- Carries a loudspeaker and a charging socket behind the rear skin of a robot, and lets the sound out.
- Datum: the socket's axis, seen from behind. The socket has a 22 mm threaded barrel and a nut behind.
- Speaker: 130 x 54 mm, 190 g, centred 135 mm left and 13 mm up, with M3 threads 33.5 mm above and below its centre. Its face lies against the panel and has two cones, 46 mm across, 30 mm left and right of its centre.
- Only two areas can be seen: 68 x 46 mm round the socket and 150 x 78 mm round the speaker's centre.
- A spacer lies in front. Four M4 studs come through it, 215 mm left and 36 mm right, each 35 mm down and 61 mm up.
- A switch box starts 58.5 mm to the right.
- People plug in the charger by hand. Fingers must not reach the speaker.
- Indoor use; 120 a year.

One flat sheet can hold both fittings. In 1.5 mm DC01 it is stiff enough for a hand on the plug, because the stud nuts clamp it against the spacer, and the laser cuts everything in one pass. Powder coat covers what shows.

The grille is seven slots, 140 mm long and 2.5 mm wide at 6.5 mm pitch. They are too narrow for a finger. Of their 2,440 mm², about 1,290 mm² lies over the cones, which measure 3,320 mm², so 39% of the cones is open. They leave 5 mm at each end of the visible area and are centred on the speaker. Four slots nearly in line with the socket, 14 mm lower, would open only about 590 mm², or 18%: the sheet would cover the upper half of both cones and muffle them.

The socket gets a 22.3 mm hole, the speaker two of 3.4 mm. Stud holes of 4.5 mm let the panel shift a little to line up with the openings in front. The outline, 271 x 114 mm, goes 10 mm past the studs at each side and ends 12.5 mm short of the switch box.

The model, in CadQuery:

```python
"""Rear panel, seen from behind: x to the right, y up. The origin is 227 mm below the socket's axis; the speaker lies on the face z = 0."""

import cadquery as cq

SIDES = -1, 1
CLEAR = {3: 3.4, 4: 4.5, 5: 5.5, 6: 6.6, 8: 9}  # clearance holes, ISO 273
SKIN = 1.5
BUTTON_HOLE = 22.3
RECESS_Y = 135
RECESS_Z = 240
SOCKET_Z = 227
PANEL_STUDS = [(y, RECESS_Z + k * 48) for y in (-215, 36) for k in SIDES]
SPEAKER_PITCH = 67
GRILLE_Z, GRILLE_L, GRILLE_W, GRILLE_PITCH = RECESS_Z, 140, 2.5, 6.5


def rear_blank(hole):
    (y0, z0), (y1, z1) = PANEL_STUDS[0], PANEL_STUDS[-1]
    return (
        cq.Workplane("XY")
        .box(y1 - y0 + 20, z1 - z0 + 18, SKIN, centered=(True, True, False))
        .translate(((y0 + y1) / 2, RECESS_Z, 0))
        .edges("|Z")
        .fillet(5)
        .pushPoints(PANEL_STUDS)
        .circle(hole / 2)
        .cutBlind(SKIN)
    )


panel = (
    rear_blank(CLEAR[4])
    .pushPoints([(-RECESS_Y, RECESS_Z + k * SPEAKER_PITCH / 2) for k in SIDES])
    .circle(CLEAR[3] / 2)
    .cutBlind(SKIN)
    .pushPoints([(0, SOCKET_Z)])
    .circle(BUTTON_HOLE / 2)
    .cutBlind(SKIN)
)

# speaker grille, over the cones' whole height
grille = (
    cq.Workplane("XY", origin=(-RECESS_Y, GRILLE_Z, 0))
    .rarray(1, GRILLE_PITCH, 1, 7)
    .slot2D(GRILLE_L, GRILLE_W)
    .extrude(SKIN)
)

result = panel.cut(grille)
```
